A freezer rack needs 24,000 shelves a year, each for one box of 133 x 133 x 52 mm weighing 5 N. The box slides in from the front, needs at least 2 mm of play in width and height, and may make the shelf sag by 0.5 mm.

Set the origin at the centre of the shelf's underside. Flat uprights face it at x = ±68.325. The rack's front plane is y = -69, and bends in the uprights begin at y = 68.6. The next shelf is 55 mm higher.

Some shelves also help to hold a handle, pulled with 150 N, that is fixed to the far side of one upright. Its fixings come through 7.8 mm above the underside, at y = -48.5 and 50.5. Service is at -80 °C, with washing between uses.

At this volume a progressive die pays, so the shelf is a plain channel formed from stainless 304 coil, with one bend radius of 1 mm inside.

Thickness follows from sag. Taken as simply supported between the uprights, 0.6 mm sheet sags 0.35 mm under the box, while 0.5 mm would sag 0.6 mm. It leaves 135.45 mm between the flanges, for 2.45 mm of side play, and 2.4 mm of headroom, or about 2.05 mm when the shelf above sags.

The side flanges turn up and guide the box. They are 12 mm high. Their three spot welds, 61 mm apart, sit 7.5 mm above the underside, where a 13 mm electrode clears the shelf's floor and 4.5 mm of flange remains above. The handle's fixings at 7.8 mm land on the same flange.

The shelf is 136 mm deep, 1 mm behind the front plane and 0.6 mm clear of the uprights' bends. The flanges' upper corners are rounded to 2 mm.

CAD program (build123d, mm):

```python
"""Shelf. A shallow channel with its flanges up; the underside lies on z = 0."""

from build123d import *

LENGTH = 550
COLUMNS = 4
THICK = 0.8  # end walls
THIN = 0.6  # decks, dividers, shelves and strips
CORNER_R = 2  # free corners of all flanges
SHELF_WIDTH = (LENGTH - 2 * THICK - (COLUMNS - 1) * THIN) / COLUMNS
SHELF_DEPTH = 136
FLANGE_HEIGHT = 12
SHELF_BEND_R = 1  # these bends lie along the grain of the coil
DIMPLE_D, DIMPLE_DEPTH = 3, 0.1
WELD_OFFSET = 7.5  # from the sheet beside the lap: room for an electrode of 13
FLANGE_WELD_PITCH = 61


def dimple():
    """Sinks a weld dimple at each current location."""
    Cylinder(DIMPLE_D / 2, 2 * DIMPLE_DEPTH, mode=Mode.SUBTRACT)


with BuildPart() as part:
    with BuildSketch(Plane.XZ) as section:
        Rectangle(SHELF_WIDTH, FLANGE_HEIGHT, align=(Align.CENTER, Align.MIN))
        fillet(section.vertices().group_by(Axis.Y)[0], SHELF_BEND_R + THIN)
        with Locations((0, THIN)):
            RectangleRounded(SHELF_WIDTH - 2 * THIN, 2 * FLANGE_HEIGHT, SHELF_BEND_R, align=(Align.CENTER, Align.MIN), mode=Mode.SUBTRACT)
    extrude(amount=SHELF_DEPTH / 2, both=True)
    fillet(part.edges().filter_by(Axis.X).group_by(Axis.Z)[-1], CORNER_R)
    insides = [Plane.YZ.offset(side * (SHELF_WIDTH / 2 - THIN)) for side in (-1, 1)]
    with Locations(insides), Locations((0, WELD_OFFSET)), GridLocations(FLANGE_WELD_PITCH, 0, 3, 1):
        dimple()

result = part.part
```
